A ball screw's thrust bearings sit in an aluminium housing and need to be held in. The bore is 42 mm, and the outer ring's face lies 3.7 mm below the housing's face. The screw is 25 mm in diameter and passes through the middle. The inner ring measures 27 mm over its shoulder and turns, so it must not be touched.

Space outside is short. At the end of the stroke, four screw ends on the ball nut come to within 10 mm of the housing's face. They lie on a 60 mm circle, at 45° to the vertical. The nut's flange stops 18 mm from that face.

The drive can pull on the bearings with up to 2,000 N. One is needed per machine, 60 a year.

The cap must press on the outer ring before it meets the housing. Its spigot is 4 mm long where the ring lies 3.7 mm deep, so a gap of 0.3 mm stays open and the screws clamp the bearings, not the housing. The spigot is 41.96 mm in diameter and slips into the 42 mm bore. A 30 mm hole clears the ball screw and the turning inner ring.

The flange is 66 mm across and 6 mm thick. With the gap, its face stands 6.3 mm out, which leaves 3.7 mm to the nut's screw ends. The four M5 holes lie on a 54 mm circle, on the vertical and the horizontal. Their heads then stand between those screw ends. Each takes 500 N of the drive's pull.

All of this is round, so it is turned from C45 bar, and the holes are drilled in a jig.

The model, in build123d:

```python
"""Bearing cap; its origin is on the axis at the flange's inner face, 0.3 mm outside the housing's face, and z points into the bore."""

import math
from typing import NamedTuple
from build123d import *

def polar(radius, degrees):
    return radius * math.cos(math.radians(degrees)), radius * math.sin(math.radians(degrees))


CLEAR = {3: 3.4, 4: 4.5, 5: 5.5, 6: 6.6, 8: 9, 10: 11, 12: 13.5, 16: 17.5}
LEAD_IN = 0.5
RUN = 0.04
BEARINGS = {6305: (25, 36.6, 62, 17), 6204: (20, 28.6, 47, 14), 6004: (20, 27, 42, 12), 7004: (20, 27, 42, 12)}
CAP_D, CAP_T, CAP_SPIGOT, CAP_BORE, CAP_HOLES = 66, 6, 4, 30, [polar(27, 90 * k) for k in range(4)]


def facing(z_dir, x_dir):
    return lambda x=0, y=0, z=0: Plane((x, y, z), x_dir=x_dir, z_dir=z_dir).location


down = facing((0, 0, -1), (1, 0, 0))


def at(spots, z):
    return [(u, v, z) for u, v in spots]


class Bore(NamedTuple):
    """One line of a piece's hole table."""
    kind: str
    at: Vector
    along: Vector
    d: float
    depth: float
    blind: bool = False
    pitch: float = 0
    head: tuple = ()
    ends: tuple = ()


def noted(piece, kind, side, points, *sizes, **more):
    """Enters holes in the piece's hole table, which the machine programs read, and gives their places."""
    along = -Plane(side()).z_dir
    piece.table = [*getattr(piece, "table", []), *(Bore(kind, Vector(p), along, *sizes, **more) for p in points)]
    return [side(*p) for p in points]


def drill(piece, side, points, d, depth, blind=False):
    with Locations(*noted(piece, "drill", side, points, d, depth, blind)):
        Hole(d / 2, depth)


def done(piece):
    part = piece.part
    part.holes, part.as_cut = getattr(piece, "table", []), getattr(piece, "as_cut", None)
    return part


def outline(corners, plane=Plane.XY):
    """A sketch through corners (u, v) or (u, v, radius)."""
    with BuildSketch(plane) as sketch:
        with BuildLine():
            Polyline([corner[:2] for corner in corners], close=True)
        make_face()
        for u, v, radius in (corner for corner in corners if len(corner) > 2):
            fillet(sketch.vertices().sort_by_distance((u, v, 0))[0], radius)
    return sketch.sketch


def turned(corners):
    """The half section (radius, z) of a round piece."""
    return outline(corners, Plane.XZ)


CAP_SPIGOT_D = BEARINGS[7004][2] - RUN

spigot = CAP_SPIGOT_D / 2
with BuildPart() as piece:
    revolve(turned([(CAP_BORE / 2, -CAP_T), (CAP_D / 2, -CAP_T), (CAP_D / 2, 0), (spigot, 0), (spigot, CAP_SPIGOT - LEAD_IN),
                    (spigot - LEAD_IN, CAP_SPIGOT), (CAP_BORE / 2, CAP_SPIGOT)]), Axis.Z)
    drill(piece, down, at(CAP_HOLES, -CAP_T), CLEAR[5], CAP_T)

result = done(piece)
```
